At the back of a machine guard, an opening 890 mm wide and 150 mm high lets fitters see the slides but must keep hands and scraps of wire out. It is framed by aluminium profile.

Taking the opening's centre as datum, six plastic blocks with M5 threads sit at 428 mm left, at the middle and 428 mm right, each 63 mm above and below. Their faces lie 10 mm in from the guard's outer face, and nothing may stand out beyond that. Behind the blocks' faces, moving slides come as near as 45 mm and their motor leads as near as 21 mm. Someone may push on it with 50 N. The room is heated, and 60 are needed a year.

To see through it, I choose acrylic sheet, laser cut with its protective paper on, so that edges and holes come finished from one cut.

The pane is 888 × 148 mm, which leaves 1 mm all round. Acrylic grows by about 0.07 mm per metre and degree, so 15 degrees lengthen it by 0.9 mm, and the two gaps take that. The 5.5 mm holes leave 0.25 mm round each M5 screw, enough for the outer ones over some 12 degrees against the aluminium. The corners have a 2 mm radius.

At 4.76 mm thick, its outer face stays 5.2 mm inside the guard's. Treated as a beam between screws 428 mm apart, a 50 N push stresses it to 50 × 428/4/559 = 10 MPa, far from breaking. As one piece over three pairs of screws it bows by about 15 mm, which still leaves 6 mm to the leads. A push much harder than that would need more screws.

The part in CadQuery (millimetres):

```python
"""Low pane."""

import cadquery as cq

SIDES = (-1, 1)
PLATE = 4.76
WIDTH = 970
HALF = WIDTH / 2
BED = 650
POST = 40
GUARD_TOP = 1432
INNER = HALF - POST
MID_RAILS = (860, 1113)
PANES = {"low": (BED + POST, MID_RAILS[0] - POST / 2), "tall": (MID_RAILS[1] + POST / 2, GUARD_TOP - POST)}
PANE_SCREWS = (-428, 0, 428)
PANE_INSET = 12
THREAD = {3: (0.5, 3.4), 4: (0.7, 4.5), 5: (0.8, 5.5), 6: (1, 6.6), 8: (1.25, 9), 10: (1.5, 11), 12: (1.75, 13.5), 16: (2, 17.5)}

which = "low"

v = (PANES[which][1] - PANES[which][0]) / 2
result = (
    cq.Workplane("XY")
    .box(2 * (INNER - 1), 2 * (v - 1), PLATE, centered=(True, True, False))
    .edges("|Z")
    .fillet(2)
    .faces(">Z")
    .workplane(origin=(0, 0, PLATE))
    .pushPoints([(x, s * (v - PANE_INSET)) for x in PANE_SCREWS for s in SIDES])
    .hole(THREAD[5][1])
)
```
